- Top of a steriliser's cabinet, round the chamber's mouth; 600 a year. Wiped with 70% ethanol.
- Datum: chamber axis (x right, y rear) and the top of the cabinet walls.
- Cabinet: x = ±320, y = -345 to 310, corner radius 12 mm. Screws at (±245, -331), (±245, 296) and (±306, -17.5).
- Lid skirt: outer radius 217 mm, up to 142 °C, reaching 52 mm below datum. It swings up about an axis at y = 360, 33 mm below datum.
- Shut lid: lower edge 21 mm above datum.
- Spills round the mouth must drop inside the lock ring, inner radius 234 mm, into a gutter.
- Water filler at (262, 252): a pipe of 34 mm bore ends 7 mm above datum and slides as it warms. The rubber seal on its rim has a bore of 30.4 mm. A 27.8 mm rubber plug closes the filler from above.
- Lid switch at (-226, 240): 8 mm threaded bush, held by two nuts.

Recess, drip edge, filler throat and screw wells all belong in one piece, which sheet can't give cheaply, so the deck is injection moulded. PC-ABS V0 is flame-retardant. The main walls are about 3 mm and the sides have 1° of draft.

The mouth's radius is 226 mm, 9 mm clear of the shut skirt. The swing needs that gap: as the lid opens, the skirt's rear wall, nearest where it was level with the hinge axis, moves back to about 223.9 mm and passes the deck with 2.4 mm to spare. How warm the plastic gets beside the skirt still needs a test, as does its resistance to ethanol.

A recess 7 mm deep, out to 255 mm radius, gathers spills. A collar hangs from the mouth's edge, and at 228.5 mm outer radius it drips 5.5 mm inside the lock ring.

The filler's throat is 27 mm, so the plug is squeezed. Its 31 mm spigot stands loosely in the pipe, and the seal's lip closes round it. Screw heads sit in wells, and the deck's 18 mm height leaves 3 mm below the lid's edge.

The model, in OpenSCAD:

```openscad
// Deck. The origin lies on the floor under the chamber's axis; the brief's datum is at z = 853.

$fn = 96;
FINE = 360;  // facets of the mouth and the recess
eps = 0.01;

HALF = 320;
FRONT = -345;
REAR = 310;
CORNER = 12;
PANEL_TOP = 853;
DECK_Z = 871;
MID_Y = (FRONT + REAR) / 2;
DEPTH = REAR - FRONT;
DECK_IN = 14;
END_TOPS = [-245, 245];
DECK_SCREWS = [
    for (y = [FRONT + DECK_IN, REAR - DECK_IN], x = END_TOPS) [x, y],
    for (s = [-1, 1]) [s * (HALF - DECK_IN), MID_Y]
];
DECK_WALL = 3;
RECESS_R = 255;
RECESS = 7;
MOUTH_R = 226;
SWITCH_BUSH = 8;
ARM_X = 222;
ARM_T = 8;
LID_SWITCH = [-ARM_X - ARM_T / 2, 240];  // under the lid's left arm, which presses it
DRAFT = 1;
FILLER = [262, 252];
THROAT_R = 13.5;

// A cone from z = 0 to h, carried on at the same slope below and above.
module cone(r1, r2, h, below = 0, above = 0) {
    slope = (r2 - r1) / h;
    translate([0, 0, -below])
        cylinder(r1 = r1 - below * slope, r2 = r2 + above * slope, h = h + below + above);
}

// One drafted corner, with its top edge rounded.
module deck_corner(r, h, round_r, below = 0) {
    cx = r - (h - round_r) * tan(DRAFT) - round_r / cos(DRAFT);
    steps = 16;
    rotate_extrude()
        polygon([
            [0, -below],
            [r + below * tan(DRAFT), -below],
            for (i = [0 : steps])
                let (a = DRAFT + (90 - DRAFT) * i / steps)
                [cx + round_r * cos(a), h - round_r + round_r * sin(a)],
            [0, h]
        ]);
}

module deck_body(inset = 0, below = 0) {
    difference() {
        hull()
            for (x = [-1, 1], y = [-1, 1])
                translate([x * (HALF - CORNER), MID_Y + y * (DEPTH / 2 - CORNER), PANEL_TOP])
                    deck_corner(CORNER - inset, DECK_Z - PANEL_TOP - inset, 4.5 - inset, below);
        translate([0, 0, DECK_Z - RECESS - inset])
            cone(RECESS_R - 2 + inset, RECESS_R + inset, RECESS, above = eps, $fn = FINE);
    }
}

// The mouth, the holes for filler and lid switch, and the screw wells.
module deck_openings() {
    translate([0, 0, PANEL_TOP]) {
        cone(MOUTH_R, MOUTH_R + 0.6, 18, eps, eps, $fn = FINE);
        translate(FILLER)
            cone(THROAT_R, THROAT_R + 0.2, 18, eps, eps);
        translate(LID_SWITCH)
            cone(SWITCH_BUSH / 2, SWITCH_BUSH / 2 + 0.3, 18, eps, eps);
        for (p = DECK_SCREWS)
            translate(p) {
                translate([0, 0, -eps])
                    cylinder(r = 2.5, h = DECK_WALL + 2 * eps);
                translate([0, 0, DECK_WALL])
                    cone(4.5, 4.8, 15, above = eps);
            }
    }
}

module deck() {
    difference() {
        union() {
            difference() {
                deck_body();
                deck_body(DECK_WALL, below = eps);
            }
            translate([0, 0, PANEL_TOP]) {
                cone(MOUTH_R + 2.5, MOUTH_R + 2.8, 9, $fn = FINE);
                for (p = DECK_SCREWS)
                    translate(p)
                        cone(6.5, 6.8, 16);
                translate(FILLER)
                    cone(THROAT_R + 2, THROAT_R + 2.3, 16);
            }
        }
        deck_openings();
    }
}

deck();
```
